The robot's face needs a glossy black surround between the display and the head's silver rim.

All sizes are from the tilt axis, seen from the front. The display's active area is 257 x 144 mm, centred 81 mm up; its housing is 268 x 156 mm, and its front is flush with the floor of the rim's recess. It stands in an opening of 269 x 157 mm in that floor, with square corners. The recess is 5 mm deep. Its outline is 312 mm wide at the bottom and 284 mm at the top, from 13 mm below the axis to 164 mm above. The edges bow out by 4 mm, and the corners have a 24 mm radius. Three round nibs of the rim, 12 mm across, reach into it at (0, -12) and (±150, 102).

People touch the screen right up to its edge and wipe it with cleaning cloths. No screws may be seen. Quantity: 12 a year.

A flat, glossy frame is what black acrylic sheet gives without painting. It is laser-cut, with no bending, and glued into the recess, so no fastener shows. Laser-cutting leaves stress in the edges, and alcohol in a cleaning cloth can then craze and crack them. So the frame must be annealed after cutting, for two hours at 80 °C with slow cooling, before it is glued. Cloths should still be free of alcohol.

At 3 mm thick it lies 2 mm below the rim's front, which protects its edge from knocks. The outline stays 0.4 mm inside the recess all round, and the same gap runs round the three nibs. Where the nib cut-outs meet the outer edge, the corners are rounded to 1 mm, so they are not sharp starting points for cracks.

The window is 260 x 147 mm, 1.5 mm larger than the active area on each side. It hides the housing's border, overlapping it by 4 mm at the sides and 4.5 mm above and below. The outline's upper corners have a 12 mm radius, which covers the housing's corners by 1 mm. A 23.6 mm radius, as at the lower corners, would suit the recess's 24 mm but cut the frame too short: the housing's corner would show by about 1 mm, in a gap of about 6 x 3 mm that the opening leaves beside the frame. The frame doesn't fit into upper corners of 24 mm, so the rim's designer is asked to change those two corners of the recess to a 12.4 mm radius. That keeps the gap of 0.4 mm, and the rim is still about 3 mm wide there.

The weak places are the upper corners, where only about 6 mm remains between window and outline. The frame must be handled with care until the glue supports it.

The model, in CadQuery:

```python
"""Bezel."""

import math

import cadquery as cq

HEAD_ROWS = [(-78, 162, 148, 19, 170, 30), (-75, 165, 151, 22, 173, 32), (-68, 166, 152, 23, 174, 33), (-35, 166, 152, 24, 174, 33), (0, 164, 151, 23, 171, 35),
             (30, 152, 137, 17, 158, 41), (55, 130, 115, 7, 138, 44), (68, 104, 92, -8, 117, 40)]
HEAD_CROWN = 4
RIM = 6
UPPER_R = 12  # the upper corners cover those of the display's housing; the rim's recess needs 12.4 there
BEZEL_Y, BEZEL_T = -76, 3
SCREEN, SCREEN_Z = (257, 144), 81  # active area of an 11.6 inch panel
NIB_D, NIBS = 12, [(0, -12), (150, 102), (-150, 102)]  # the rim reaches into the bezel under the screen and beside it


def front_plane(y):
    """Sketches in x and z; its normal points to the front."""
    return cq.Workplane("XZ", origin=(0, y, 0))


def head_plate(y, thickness, low, high, chin, brow, radius):
    """A crowned trapezium with round corners, tighter at the top."""
    z0, z1, side = HEAD_CROWN - chin, brow - HEAD_CROWN, (low + high) / 2 + HEAD_CROWN
    return (
        front_plane(y)
        .moveTo(-low, z0)
        .threePointArc((0, -chin), (low, z0))
        .threePointArc((side, (z0 + z1) / 2), (high, z1))
        .threePointArc((0, brow), (-high, z1))
        .threePointArc((-side, (z0 + z1) / 2), (-low, z0))
        .close()
        .extrude(-thickness)
        .edges("|Y").edges("<Z").fillet(radius)
        .edges("|Y").edges(">Z").fillet(UPPER_R)
    )


def at_nib(edge):
    """Whether an edge lies on the wall of a nib's notch."""
    c = edge.Center()
    return any(abs(math.hypot(c.x - x, c.z - z) - (NIB_D / 2 + 0.4)) < 1e-3 for x, z in NIBS)


nibs = front_plane(BEZEL_Y).pushPoints(NIBS).circle(NIB_D / 2 + 0.4).extrude(-BEZEL_T)

screen = (
    front_plane(BEZEL_Y)
    .center(0, SCREEN_Z)
    .rect(SCREEN[0] + 3, SCREEN[1] + 3)
    .extrude(-BEZEL_T)
    .edges("|Y").fillet(3)
)

result = (
    head_plate(BEZEL_Y, BEZEL_T, *(v - RIM - 0.4 for v in HEAD_ROWS[0][1:]))
    .cut(nibs)
    .edges("|Y").filter(at_nib).fillet(1)
    .cut(screen)
)
```
